- Hangs from a moving carriage on a robot's gripper, drops behind an egg tray and pushes it into a trolley.
- Datum: the hinge axis, x, which is also the direction of push. The hinge is a 6 mm pin, 60 mm long, between two lugs 47 mm apart.
- The carriage plate's flat face lies 16 mm from the axis. In use the gripper faces down and the plate is above.
- Tray rim: 127 to 147 mm below the axis.
- A wear pad, 60 x 17 x 12 mm, goes on the end that meets the tray; two M5 screws, 44 mm apart.
- Push: 147 N. The finger must not swing while the carriage accelerates at 5 m/s² across x.
- It must fold up nearly flat against the plate, within 170 mm of the axis.
- 400 a year, no spring or drive.

A finger hanging plumb would swing at the slightest jolt. This one has a heel, reaching 22.1 mm behind the pin, that meets the carriage plate at 60°, 30° short of plumb. The bar's own weight then keeps it on the stop up to 9.81 x tan 30° = 5.7 m/s²; the pad, which sits to one side of the bar, brings this down to about 5.3.

A heel with a square end can't be trusted as a stop. Its edge reaches 16.1 mm from the axis, only 0.1 mm more than the plate's distance: with that edge broken by 0.3 mm, or a little play at the pin, the finger swings past the stop to plumb. So this heel is 22.1 mm long on the pad's side, and its end is bevelled 30° off square, back to 14.8 mm on the plate's side. It lies flat on the plate at 60°, and its far edge, 23 mm from the axis, can't pass.

At that angle a 154 mm finger with its pad reaches about 141 mm down, so the pad overlaps the rim by some 14 mm.

The push acts along the pin, so it can't fold the finger; it bends it sideways. At the head, 147 N x 142 mm = 20.9 N m on a section 15 mm wide and 12.7 mm thick gives 44 MPa, far below what 6061-T6 bears. A head 46 mm wide fills the gap between the lugs and takes the tilt, with 6 mm radii where it meets the bar.

The outline is milled from 12.7 mm plate, and the heel's end is then bevelled. The pin is pressed into a reamed cross hole, and two M5 threads hold the pad.

CAD program (CadQuery, mm):

```python
"""Pusher finger, drawn folded flat: x is the hinge axis, the tip points to -y, and the carriage plate's face lies below, at z = -16."""

import math
import cadquery as cq

DOWEL_GRIP = 0.03  # off the hole that a pin is pressed into

FINGER_T, FINGER_W, FINGER_HEAD, FINGER_LENGTH, FINGER_RISE, FINGER_PIN = 12.7, 15, 46, 154, 16, 6
FINGER_OUT = math.radians(60)
FINGER_HEEL = (FINGER_RISE + FINGER_T / 2 * math.cos(FINGER_OUT)) / math.sin(FINGER_OUT)  # to the far edge of its bevel
PAD_Y = 30 - FINGER_LENGTH
PAD_BOLTS = [(0, -22), (0, 22)]

# the heel is bevelled along the carriage plate's face, as that lies when the finger is out
finger = (
    cq.Workplane("YZ")
    .polyline([
        (-FINGER_LENGTH, -FINGER_T / 2),
        (FINGER_HEEL - FINGER_T / math.tan(FINGER_OUT), -FINGER_T / 2),
        (FINGER_HEEL, FINGER_T / 2),
        (-FINGER_LENGTH, FINGER_T / 2),
    ])
    .close()
    .extrude(FINGER_W / 2, both=True)
    .edges("|Z").edges("<Y").fillet(3)
)
head = cq.Workplane("XY").box(FINGER_HEAD, FINGER_T, FINGER_T).edges("|Z").fillet(1)

# the inner corners between the finger and its head
finger = (
    finger.union(head)
    .edges("|Z")
    .edges(cq.selectors.BoxSelector((-FINGER_W / 2 - 1, -FINGER_T / 2 - 1, -1), (FINGER_W / 2 + 1, FINGER_T / 2 + 1, 1)))
    .fillet(6)
)

# M5 threads for the pad's bolts stand at the major diameter
finger = finger.faces(">Z").workplane(origin=(0, PAD_Y, 0)).pushPoints(PAD_BOLTS).hole(5)

pin_hole = cq.Workplane("YZ").circle((FINGER_PIN - DOWEL_GRIP) / 2).extrude(FINGER_HEAD / 2 + 1, both=True)

result = finger.cut(pin_hole)
```
